Two covers enclose a robot's mast, left and right; 240 a year. Together they form a column 180 wide and 111 deep, 1,127.5 mm high, with bevelled front corners. In front each must end 51 mm from the middle, within a few tenths, because a moving arm passes 3 mm away. Behind, they meet in the middle and bear on the mast's back, which has M4 threads 44 mm from the middle, at 170 and 510 mm above and below mid-height. Inside, three steel fingers hold each cover's side. They point backward, lie between 84.8 and 87.8 mm from the middle and end 53 mm behind the column's front, and the cover slides forward onto them. On the left a drag chain runs up and down, its outer side 80 mm from the middle. A person may push with 50 N.

The section is the same over the whole height, which calls for an extrusion: 6063 aluminium with a 2 mm wall, sawn to length, drilled and powder-coated. The die can add inner features that would otherwise be separate parts.

One is a hook along the side wall, 1.6 mm thick. It slides over the fingers with 0.2 mm of play, so they set the distance of the front edge over the full height, where no screw could be hidden. Two ribs reach in to 82.5 mm and keep the chain's legs from wandering, with 2.5 mm free.

Screws are needed only at the back: four M4 clearance holes, placed evenly about mid-height. Turned upside down, the left casing therefore becomes the right one, and one die and one drilling pattern serve both. The front edges are rounded by 0.5 mm, and the sawn ends are broken.

CAD program (CadQuery, mm):

```python
"""Mast casing, drawn as the right one. Its front faces -x, and x = 0 lies 59 behind the column's front; y runs from the column's middle, z from mid-height."""

import math
import cadquery as cq

CLEAR = {2.5: 2.9, 3: 3.4, 4: 4.5, 5: 5.5, 6: 6.6, 8: 9.0}
SEAM = 0.5
BODY_TOP = 698
SLOT_HALF = 51
MAST_FRONT, MAST_BACK, MAST_HALF, MAST_BEVEL, MAST_RADIUS, MAST_TOP = -59, 52, 90, 18, 10, 1826
CASING_WALL = 2
CASING_BOTTOM = BODY_TOP + SEAM
CASING_LENGTH = MAST_TOP - CASING_BOTTOM
CASING_RIB, TROUGH_XS, TROUGH_Y = 1.6, (-35, 38), 82.5  # two ribs inside the casing guide the legs of the drag chain
HOOK_XS = (-11, -2)
HOOK_Y = 83
SPINE_HALF = 50
RIB = 12
RIB_Y = SPINE_HALF - RIB / 2
CASING_SCREWS = (-510, -170, 170, 510)  # from the casing's middle


def casing_section():
    """The corners (x, y, radius) of the casing's section."""
    wall, (tip, root) = MAST_HALF - CASING_WALL, HOOK_XS
    front_rib, back_rib = ([(x - CASING_RIB / 2, wall), (x - CASING_RIB / 2, TROUGH_Y), (x + CASING_RIB / 2, TROUGH_Y), (x + CASING_RIB / 2, wall)] for x in TROUGH_XS)
    hook = [(root - CASING_RIB, wall), (root - CASING_RIB, HOOK_Y + CASING_RIB), (tip, HOOK_Y + CASING_RIB), (tip, HOOK_Y), (root, HOOK_Y), (root, wall)]
    shift = CASING_WALL * math.tan(math.radians(22.5))  # the 45 degree bevel's corners move this far along the walls
    outer = [
        (MAST_FRONT, SLOT_HALF, 0.5),
        (MAST_FRONT, MAST_HALF - MAST_BEVEL, 3),
        (MAST_FRONT + MAST_BEVEL, MAST_HALF, 3),
        (MAST_BACK, MAST_HALF, MAST_RADIUS),
        (MAST_BACK, SEAM / 2, 0.5),
    ]
    inner = [
        (MAST_FRONT + CASING_WALL, SLOT_HALF, 0.5),
        (MAST_FRONT + CASING_WALL, MAST_HALF - MAST_BEVEL - shift, 3 - CASING_WALL),
        (MAST_FRONT + MAST_BEVEL + shift, wall, 3 - CASING_WALL),
        *[(x, y, 0.5) for x, y in front_rib + hook + back_rib],
        (MAST_BACK - CASING_WALL, wall, MAST_RADIUS - CASING_WALL),
        (MAST_BACK - CASING_WALL, SEAM / 2, 0.5),
    ]
    return outer + inner[::-1]


corners = casing_section()
casing = cq.Workplane("XY").polyline([(x, y) for x, y, _ in corners]).close().extrude(CASING_LENGTH / 2, both=True)
for x, y, radius in corners:
    casing = casing.edges(cq.selectors.NearestToPointSelector((x, y, 0))).fillet(radius)

screw_holes = (
    cq.Workplane("YZ", origin=(MAST_BACK - CASING_WALL, 0, 0))
    .pushPoints([(RIB_Y, z) for z in CASING_SCREWS])
    .circle(CLEAR[4] / 2)
    .extrude(CASING_WALL)
)

result = casing.cut(screw_holes)
```
